This lever swings an idler gear into mesh in a servo, and drops 5° to part it. From its pivot (x right, z up) and a wall in front (y back), two bushes with 8.03 and 12.03 mm seats have their collar faces at y 1.8 and 15.8. The idler, 10.5 mm long with a 30.4 mm wheel, turns on a 4 mm pin at x 21.6. A 39.9 mm gear, centred at (13.3, 22.7), fills y 3.6 to 8.6. A collar with a 7 mm neck lifts at x 72, y 13.5, with 45 N, at most 52 N. A fixed 5.86 mm post at (61.5, −6.8), y 1 to 7, limits both ends of travel. A light spring pulls up at x −11. 400 a year.

Both ends of the idler's pin need support, so the lever is a U of 1.5 mm sheet with cheeks 14 mm apart outside. Both cheeks are reamed from one side after folding, which keeps pin and pivot parallel. Steel S235 folds well and flexes a third as much as aluminium would.

The lift acts 11 mm behind the cheek that meets the post, and twists the lever. A web joins the cheeks from x 37.5, just past the wheel, to x 61.5, and runs on into a tongue with a 9 mm hole for the collar's neck. A 4 mm wide relief beside the tongue ends the rear bend.

A window in the front cheek, 11.2 mm high round the 5.86 mm post, allows the 5° drop. The same cheek is cut to 20.4 mm radius under the large gear, and a horn to the left of the pivot takes the spring. The horn's root fills the cut back to 19.86 mm near x 11, 0.09 mm inside the gear's outline, so there only the 0.3 mm gap along y keeps cheek and gear apart. That is no more than the end play of lever and gear, 0.2 and 0.1 mm, so the cut should be made after the horn, which clears the gear by 0.45 mm there too. Zinc plating, with the seats masked, keeps rust off.

CAD program (build123d, mm):

```python
"""Rocker, drawn from the pivot at the rear cheek's outer face (the brief's y 15.8): x right, y up, z forward."""

from math import cos, radians, sin
from build123d import *

def polar(radius, angle, centre=(0, 0)):
    return centre[0] + radius * cos(radians(angle)), centre[1] + radius * sin(radians(angle))


SHEET = 2
WALL_Y = 3  # WALL_Y, ROCKER_Y and PLUNGER_Y count back from the servo's corner, 5 mm more than the brief's y
AXIS = (38, 44)  # the large gear's centre, right and up from the servo's corner, as is PIVOT
MODULE = 0.8
SECOND_CENTRES = 24.2
MOTOR_TEETH = 18
WHEEL_TEETH = 36
FIRST_CENTRES = MODULE * (MOTOR_TEETH + WHEEL_TEETH) / 2
MESH_ANGLE = 110
IDLER = polar(-SECOND_CENTRES, MESH_ANGLE, AXIS)
PIVOT = (IDLER[0] - FIRST_CENTRES, IDLER[1])
ROCKER_T, ROCKER_R, ROCKER_Y, ROCKER_GAP = 1.5, 1.5, 20.8, 11
ROCKER_W = ROCKER_GAP + 2 * ROCKER_T
CHEEK_HALF, LEVER, WEB_FROM, REAR_CHEEK_L, TONGUE_HALF, TONGUE_HOLE, GEAR_ROOM = 5, 72, 37.5, 61.5, 6.5, 9, 20.4  # the web runs from the idler wheel to the collar, against twist
WEB_TOP = CHEEK_HALF + ROCKER_R + ROCKER_T
FRONT_EYE_R, REAR_EYE_R, HORN, HORN_R, HORN_HOLE = 6, 8.5, 11, 3, 2
LIMIT = (61.5, -6.8)
LIMIT_WINDOW_W = 7.6
LIMIT_RIM = 2.2
PIN_D = 4
DROP = 5
STUD_D = 6
FRONT_PIVOT_BUSH, REAR_PIVOT_BUSH = (8, 2.3, 10, 0.5), (12, 1.5, 14, 0.5)  # seat and its length, collar and its length
PIVOT_PLAY = 0.14
YOKE_Y = 13.5
PLUNGER_Y = WALL_Y + SHEET + YOKE_Y


def bend_section(start, outward, inward, thickness, radius):
    """The section of a right-angle bend. start lies on its centre line; outward and inward point to its two ends."""
    with BuildSketch(Plane(start, x_dir=outward, z_dir=Vector(outward).cross(Vector(inward)))) as section:
        Circle(radius + thickness)
        Circle(radius, mode=Mode.SUBTRACT)
        Rectangle(2 * (radius + thickness), 2 * (radius + thickness), align=Align.MIN, mode=Mode.INTERSECT)
    return section.sketch


def across(y):
    """The level plane at height y; extrusions run down from it."""
    return Plane.XZ.offset(-y)


bend, tail, plunger_z = ROCKER_T + ROCKER_R, LEVER + TONGUE_HALF, ROCKER_Y - PLUNGER_Y
dropped = Vector(LIMIT).rotate(Axis.Z, DROP)  # where the limit post then stands
window_h, relief = STUD_D - PIVOT_PLAY + dropped.Y - LIMIT[1], LEVER - TONGUE_HALF - REAR_CHEEK_L
with BuildPart() as rocker:
    for z, length, eye, bush in ((0, REAR_CHEEK_L, REAR_EYE_R, REAR_PIVOT_BUSH), (ROCKER_W - ROCKER_T, tail, FRONT_EYE_R, FRONT_PIVOT_BUSH)):
        with BuildSketch(Plane.XY.offset(z)) as cheek:
            Rectangle(length, 2 * CHEEK_HALF, align=(Align.MIN, Align.CENTER))
            fillet(cheek.vertices().group_by(Axis.X)[-1].sort_by(Axis.Y)[0], CHEEK_HALF)
            Circle(eye)
            if z:  # the front cheek passes under the large gear, and has the spring's horn and the window whose ends limit mesh and drop
                with Locations((AXIS[0] - PIVOT[0], AXIS[1] - PIVOT[1])):
                    Circle(GEAR_ROOM, mode=Mode.SUBTRACT)
                SlotCenterToCenter(2 * HORN, 2 * HORN_R)
                with Locations((-HORN, 0)):
                    Circle(HORN_HOLE / 2, mode=Mode.SUBTRACT)
                with Locations((Vector(LIMIT) + dropped) / 2):
                    RectangleRounded(LIMIT_WINDOW_W + 2 * LIMIT_RIM, window_h + 2 * LIMIT_RIM, 2)
                    RectangleRounded(LIMIT_WINDOW_W, window_h, 1, mode=Mode.SUBTRACT)
            Circle(bush[0] / 2, mode=Mode.SUBTRACT)
            with Locations((FIRST_CENTRES, 0)):
                Circle(PIN_D / 2, mode=Mode.SUBTRACT)
        extrude(amount=ROCKER_T)
    for z, out, length in ((bend, -1, REAR_CHEEK_L), (ROCKER_W - bend, 1, tail)):
        extrude(bend_section((WEB_FROM, CHEEK_HALF, z), (0, 0, out), (0, 1, 0), ROCKER_T, ROCKER_R), length - WEB_FROM, dir=(1, 0, 0))
    with BuildSketch(across(WEB_TOP)) as web:  # the web ends in the tongue that the collar lifts
        with Locations((WEB_FROM, ROCKER_W - bend)):
            Rectangle(tail - WEB_FROM, ROCKER_W - 2 * bend, align=(Align.MIN, Align.MAX))
        with Locations((LEVER, plunger_z)):
            RectangleRounded(2 * TONGUE_HALF, 2 * TONGUE_HALF, 2)
            Circle(TONGUE_HOLE / 2, mode=Mode.SUBTRACT)
        with Locations((REAR_CHEEK_L + relief / 2, bend)):
            Circle(relief / 2, mode=Mode.SUBTRACT)  # bend relief
    extrude(amount=ROCKER_T)

result = rocker.part
```
